- Rear side of the fork that carries a robot's arm at the shoulder. The arm swings sideways in it, on a fore-and-aft axis.
- Datum: that axis; x points outward from the body, y up.
- On the axis: a flanged bearing, 21 mm outside, 3.9 mm wide under a 23 × 1.1 mm flange.
- An angle sensor needs two M2 threads at (±14, 0).
- Inboard: the edge of an 8 mm web centred on x = −56. It has M4 threads at y = −17, 0 and 17, and 3 mm dowels at y = ±8.5.
- Above: a motor can, 40.5 mm in diameter, passes through at (0, 49.5) without being held.
- Two leads pass from inside the fork to the plate's rear: the motor's, 3 mm thick, near (−38, 4), and the sensor's, 2 mm thick, near (−37, −6). Their plugs, 6 × 8 and 5 × 8 mm, must pass too.
- Load: about 340 N across the bearing with both shoulder drives at their peak.
- Visible, indoors. 60 a year.

The bearing must line up with its partner in the opposite side of the fork, so location matters more than strength. The bearing seat and both dowel features are machined in one set-up. One dowel has a round hole; the other has a slot 1 mm longer than wide, so scatter in the dowels' distance can't force the plate askew.

The plate is 5 mm 6061-T6, which takes the 3.9 mm of bearing under its flange. The seat is 20.99 mm for a press fit, with lead-ins on both sides.

Round the motor, a 42.4 mm hole leaves almost 1 mm all round, so the can never touches. A 52 mm round lobe closes the plate about it, with a rim of 4.8 mm.

A window between web and bearing lets both leads through with their plugs. It also saves weight, and leaves strips of about 9 mm or more, before the screw holes. Laser cutting makes the outline. Anodising protects the visible faces, with the fits masked.

The part in build123d (millimetres):

```python
"""Rear cheek."""

import math
from collections import namedtuple
from build123d import *

YOKE_REACH = 60
CLEAR = {2: 2.4, 2.5: 2.9, 3: 3.4, 4: 4.5, 5: 5.5, 6: 6.6}
SEAT_LEAD = 0.3
FIT, DOWEL = 0.02, 3  # the reamed hole and slot are so much over size, so that the dowels slide in
DOWEL_SLOT = 1  # the second dowel of a pair slides into a slot that is so much longer than wide
SEAT = {16: 0.01, 21: 0.01, 24: 0.015, 28: 0.015, 32: 0.02, 42: 0.02}
BORE = {d: round(d - tight, 3) for d, tight in SEAT.items()}
Motor = namedtuple("Motor", "d length head pilot bolts count thread shaft reach key grams")
MOTORS = {"Wheel": Motor(57, 150, 62, 40, 64, 4, 5, 12, 20, (4, 10, 14), 1700), "Shoulder": Motor(42, 122, 56, 25, 35, 4, 4, 8, 30, (3, 14, 15.5), 620),
          "Twist": Motor(32, 80, 40, 16, 26, 4, 3, 8, 23, (3, 16, 14), 230), "Elbow": Motor(36, 84, 44, 18, 28, 4, 3, 8, 26, (3, 12, 13.5), 330),
          "Wrist": Motor(22, 58, 28, 12, 18, 4, 2, 6, 19, (2, 10, 13), 85), "Hand": Motor(16, 54, 20, 7, 13, 2, 2, 3, 11, None, 36)}
MODULE = 1.5
GEAR_TEETH = 44
PINION_TEETH = 22
CENTRES = MODULE * (GEAR_TEETH + PINION_TEETH) / 2
SENSOR_BOLTS = 28
WEB_T = 8
CHEEK_T = 5
WEB_BOLTS = (-17, 0, 17)
WEB_DOWELS = (-8.5, 8.5)
CHEEK_DOWELS = [(WEB_T / 2 - YOKE_REACH, y) for y in WEB_DOWELS]
LOBE_D = 52
Z = Vector(0, 0, 1)
DOWN = (Align.CENTER, Align.CENTER, Align.MAX)
CUT = Mode.SUBTRACT


def frame(origin, z=Z, x=None):
    return Location(Plane(origin, x_dir=x, z_dir=z))


def polar(r, angle, about=(0, 0)):
    return about[0] + r * math.cos(math.radians(angle)), about[1] + r * math.sin(math.radians(angle))


def circle_of(d, count=4, start=45, about=(0, 0)):
    return [polar(d / 2, start + 360 * k / count, about) for k in range(count)]


def holes(d, points):
    """Round holes in the sketch."""
    with Locations(*points):
        Circle(d / 2, mode=CUT)


def dowel_eyes(d, points):
    """A hole for the first of two dowels, and for the second a slot in line with both, so that their distance may scatter."""
    (x0, y0), (x1, y1) = points
    with BuildSketch() as sketch:
        with Locations((x0, y0)):
            Circle((d + FIT) / 2)
        with Locations((x1, y1)):
            SlotCenterToCenter(DOWEL_SLOT, d + FIT, rotation=math.degrees(math.atan2(y1 - y0, x1 - x0)))
    return sketch.sketch


def rounded(points, radius):
    """A polygon with round corners."""
    if sum(a[0] * b[1] - a[1] * b[0] for a, b in zip(points, points[1:] + points[:1])) < 0:
        points = points[::-1]
    with BuildSketch() as sketch:
        Polygon(*points, align=None)
        if radius:
            fillet(sketch.vertices(), radius)
    return sketch.sketch


def lead_ins(d, z0, z1, at=(0, 0)):
    """Chamfers on the lower and the upper mouth of a seat; None leaves one square."""
    with Locations(*[frame((*at, z), Z * way) for z, way in ((z0, -1), (z1, 1)) if z is not None]):
        Cone(d / 2 - SEAT_LEAD, d / 2 + SEAT_LEAD, 2 * SEAT_LEAD, align=DOWN, mode=CUT)


def yoke_cheek():
    with BuildSketch() as sketch:
        add(rounded([(-YOKE_REACH, -24), (-40, -24), (0, -20), (19, 0), (19, CENTRES), (-16, CENTRES + 16), (-YOKE_REACH, 24)], 3))
        Circle(21)
        with Locations((0, CENTRES)):
            Circle(LOBE_D / 2)
        add(rounded([(-48, -15), (-23, -13), (-23, 14), (-30, 34), (-48, 18)], 4), mode=CUT)
        holes(BORE[21], [(0, 0)])
        holes(CLEAR[4], [(WEB_T / 2 - YOKE_REACH, y) for y in WEB_BOLTS])
        add(dowel_eyes(DOWEL, CHEEK_DOWELS), mode=CUT)
    return sketch.sketch


with BuildPart() as cheek:
    with BuildSketch():
        add(yoke_cheek())
        holes(MOTORS["Shoulder"].d + 0.4, [(0, CENTRES)])
        holes(2, circle_of(SENSOR_BOLTS, 2, 0))
    extrude(amount=CHEEK_T)
    lead_ins(BORE[21], 0, CHEEK_T)

result = cheek.part
```
